- Job: the plain pivot on the undriven side of a robot's nodding head.
- Datum: the outer face of a fixed 2 mm steel bracket, on the nod axis; distances count outward.
- Bracket: has an M3 press nut on the axis, on its far side.
- Moving side: a yoke with a pressed acetal bush. Its bore is about 7.92 once pressed in; it reaches from 2.5 to 8.5, flange included.
- Assembly: the yoke is already in place, so the pivot must come from outside, through the bush.
- Thrust along the axis is taken at the driven side; here the yoke must float.
- Load: up to 140 N across the axis, 6 out. It swings ±15°, dry.
- Room: Ø18 round the axis.
- 50 a year.

The pivot goes in last and from outside, which suggests a sleeve held by one long M3 screw into the bracket's nut. The screw clamps it end-on, and the yoke swings on the sleeve and never on a thread.

At Ø7.85 it runs with 0.07 mm of play in the bush. The bearing part is 9.2 long: it stands 0.7 beyond the bush, so tightening the screw can't pinch the yoke. A Ø10 head, 1 mm thick, then keeps the yoke's leg from springing off. The tip has a 0.4 mm lead-in for the bush.

A load of 140 N at 6 mm bends it with 0.84 N m, which is 18 MPa in a section of Ø7.85 with a Ø3.4 bore. On the bush it is about 3 MPa. Strength is no issue; stainless 303 is chosen because it turns to a smooth surface and won't rust against dry acetal.

The model, in CadQuery:

```python
"""Nod journal."""

import cadquery as cq

CLEAR = {2: 2.2, 2.5: 2.9, 3: 3.4, 4: 4.5, 8: 9}  # clearance holes
SHAFT_D = 8
BUSH_L = 5
RUNNING = 0.15  # pressing a bush in takes 0.08 of it
IDLER_X = -25.5
YOKE_X = 3.5 - IDLER_X  # from the middle to the leg

JOURNAL_L, JOURNAL_HEAD = YOKE_X + BUSH_L + IDLER_X + 0.7, 1

result = (
    cq.Workplane("XY")
    .circle((SHAFT_D - RUNNING) / 2)
    .extrude(JOURNAL_L)
    .faces("<Z")
    .edges()
    .chamfer(0.4)
    .faces(">Z")
    .workplane()
    .circle(5)
    .extrude(JOURNAL_HEAD)
    .faces(">Z")
    .edges()
    .chamfer(0.3)
    .faces(">Z")
    .workplane()
    .hole(CLEAR[3])
)
```
